- Closes the blind end of a pulley shaft's housing and keeps the bearing there from moving outward.
- Housing: aluminium, bore 52 H7, with four M4 threads on a 64 mm circle at 45 degrees. Its outer face is the datum.
- Bearing: outside 52 mm, its outer face 17 mm down the bore. Only the outer ring may be touched.
- The shaft turns at 300 rpm and ends 13 mm below the datum. Its retaining ring reaches 33 mm in diameter.
- An earth screw with a 10 mm washer stands on the same face, 52 mm from the axis.
- Endways forces are light, from the belt's wander. Up to 0.3 mm of play is allowed.
- Workshop dust outside. 300 a year.

It is a round lid with a long spigot, lightly loaded, so I turn it from 6061-T6 bar, drill four holes and anodise it.

- The spigot is 16.8 mm long. It stops 0.2 mm short of the bearing, so the flange always seats on the housing and shuts out dust.
- It is 51.97 mm in diameter, a sliding fit in the bore.
- A 45 mm recess leaves a 3.5 mm rim, which meets only the outer ring. The shaft's end and its retaining ring turn freely inside.
- The flange is 76 mm across and 6 mm thick. That leaves 3.7 mm of metal outside the 4.5 mm holes and 9 mm to the earth washer.
- The middle is left solid, so no seal or plug is needed.

The part in FreeCAD (millimetres):

```python
"""Bearing cover."""

import FreeCAD as App
import Part
from FreeCAD import Vector
from math import cos, radians, sin


def ring(circle, count, first=0):
    return [(circle / 2 * cos(radians(first + 360 * k / count)), circle / 2 * sin(radians(first + 360 * k / count))) for k in range(count)]


CLEARANCE = {3: 3.4, 4: 4.5, 5: 5.5, 6: 6.6, 8: 9.0, 10: 11.0}
LEAD = 0.5  # lead-in chamfer on bores, pilots and shaft ends
SLIP = 0.03  # play of a pilot or a hub, taken off the shaft
BEARINGS = {"6205": (25, 52, 15, 33.6), "6204": (20, 47, 14, 28.6)}  # bore, outside, width, inner ring

WIDTH = 140
HALF = WIDTH / 2
DRIVE_BORE, DRIVE_BEARING_X = BEARINGS["6205"][1], 38  # inner faces of the bearings
DRIVE_BEARING_END = DRIVE_BEARING_X + BEARINGS["6205"][2]
COVER_SPOTS = ring(64, 4, 45)
COVER_FLANGE = 6
COVER_SPIGOT = HALF - DRIVE_BEARING_END - 0.2
COVER_OUTSIDE = [(76, -COVER_FLANGE, 0), (DRIVE_BORE - SLIP, 0, COVER_SPIGOT)]
COVER_INSIDE = [(45, 0, COVER_SPIGOT)]


def section(points):
    """Half the section of a turned piece, from points (r, z)."""
    corners = [Vector(r, 0, z) for r, z in points]
    return Part.Face(Part.makePolygon(corners + corners[:1]))


flange_d, bottom, shoulder = COVER_OUTSIDE[0]
spigot_d, _, top = COVER_OUTSIDE[1]
d, floor, mouth = COVER_INSIDE[0]

half = section([
    (0, bottom),
    (flange_d / 2 - LEAD, bottom),
    (flange_d / 2, bottom + LEAD),
    (flange_d / 2, shoulder - LEAD),
    (flange_d / 2 - LEAD, shoulder),
    (spigot_d / 2, shoulder),
    (spigot_d / 2, top - LEAD),
    (spigot_d / 2 - LEAD, top),
    (d / 2 + LEAD, mouth),
    (d / 2, mouth - LEAD),
    (d / 2, floor),
    (0, floor),
])
cover = half.revolve(Vector(0, 0, 0), Vector(0, 0, 1), 360)

holes = [Part.makeCylinder(CLEARANCE[4] / 2, COVER_FLANGE, Vector(x, y, -COVER_FLANGE)) for x, y in COVER_SPOTS]
cover = cover.cut(holes)

result = cover
Part.show(result)
```
